If the ground joint of a rotary evaporator lets go, this part must keep the flask from sliding into the hot water bath, yet a finger must be able to swing it aside. It pivots in two opposite 1.98 mm holes in a plastic nut 50 mm across, which open inside into a groove at 20.8 mm radius; measured forward from the holes' common axis, the nut ends at 16 mm, and the flask's glass rim, up to 42.5 mm wide, has its far edge at 28 mm, 41.2 mm wide, and falls to 34.8 mm at 29.5 mm. At 45° tilt a 10 N flask pulls with 10 × sin 45° = 7 N; everything turns at up to 300 rpm in steam and splashes, and 3,000 are made a year.

A bail of bent wire does this in one piece, with no separate pivot or catch. Stainless spring wire resists the steam and returns to shape after each snap.

- **Reach.** The bar lies 35.4 mm from the pivot, so its inner edge sweeps at 34.4 mm. The rim's far edge is √(20.6² + 28²) = 34.8 mm away. The bar therefore springs about 0.4 mm over it and drops in behind.
- **Width.** The legs stand 57 mm apart between centres. They clear the nut by about 2.6 mm and the rim by 6 mm a side.
- **Ends.** They turn inward and reach just through the nut's wall. The legs are spread to bring them in.
- **Wire.** 2 mm wire is a light press in the 1.98 mm holes, so friction keeps the clip where it is swung.
- **Corners.** All four have a 3 mm radius, 1.5 times the wire.

The part in build123d (millimetres):

```python
"""Flask clip. A bail whose bar springs 0.4 over the flask's rim and snaps in behind it."""

from build123d import *

PUSH_R = 24
CLIP_WIRE = 2
CLIP_LEG = 35.4
CLIP_HALF, CLIP_IN, CLIP_BEND = PUSH_R + 4.5, 20.6, 3

with BuildPart() as clip:
    with BuildLine() as path:
        FilletPolyline((CLIP_IN, 0), (CLIP_HALF, 0), (CLIP_HALF, CLIP_LEG), (-CLIP_HALF, CLIP_LEG), (-CLIP_HALF, 0), (-CLIP_IN, 0), radius=CLIP_BEND)
    with BuildSketch(Plane(path.line @ 0, z_dir=path.line % 0)):
        Circle(CLIP_WIRE / 2)
    sweep()

result = clip.part
```
